An oil-filled aluminium box on an underwater vehicle has a flat cover, drawn down by ten M5 screws until metal meets metal. We need the seal between them.

The box's opening is 204 x 94 mm with 12 mm corners. Round it runs a step, 6 mm wide and 1.6 mm deep, whose outer edge is 216 x 106 mm with 18 mm corners. On the inside the step is open to the box. The screws lie outside it.

A compensator keeps the oil only a little above the sea's pressure, at any depth, so the seal sees a small difference. Mineral oil is on one side, seawater on the other. The cover comes off for service. 40 a year.

The pressure difference is small and the cover lands on metal, so a flat ring of rubber is enough. Nitrile suits mineral oil and seawater. It is laser-cut from 2 mm sheet, which needs no tool at 40 a year.

In a step 1.6 mm deep, 2 mm of rubber is squeezed by 20%, and the metal contact stops the screws from crushing it further.

The ring is 5 mm wide: 215 x 105 mm outside with 17.5 mm corners, and 205 x 95 mm inside with 12.5 mm corners. It lies 0.5 mm clear of the step's outer wall and 0.5 mm back from the opening. Rubber keeps its volume, so squeezing widens the section to about 6.25 mm. That is slightly more than the step, but the inner side is open, and the surplus bulges into the box without holding the cover up.

The part in CadQuery (millimetres):

```python
"""Box gasket."""

import cadquery as cq

BOX_LENGTH = 240
BOX_WIDTH = 130
BOX_WALL = 18
REBATE = (6, 1.6)
GASKET_THICK = 2


def box_opening(grown=0):
    x, y = BOX_LENGTH / 2 - BOX_WALL + grown, BOX_WIDTH / 2 - BOX_WALL + grown
    return (
        cq.Workplane("XY")
        .rect(2 * x, 2 * y)
        .extrude(GASKET_THICK)
        .edges("|Z")
        .fillet(12 + grown)
    )


gasket = box_opening(REBATE[0] - 0.5).cut(box_opening(0.5))

result = gasket
```
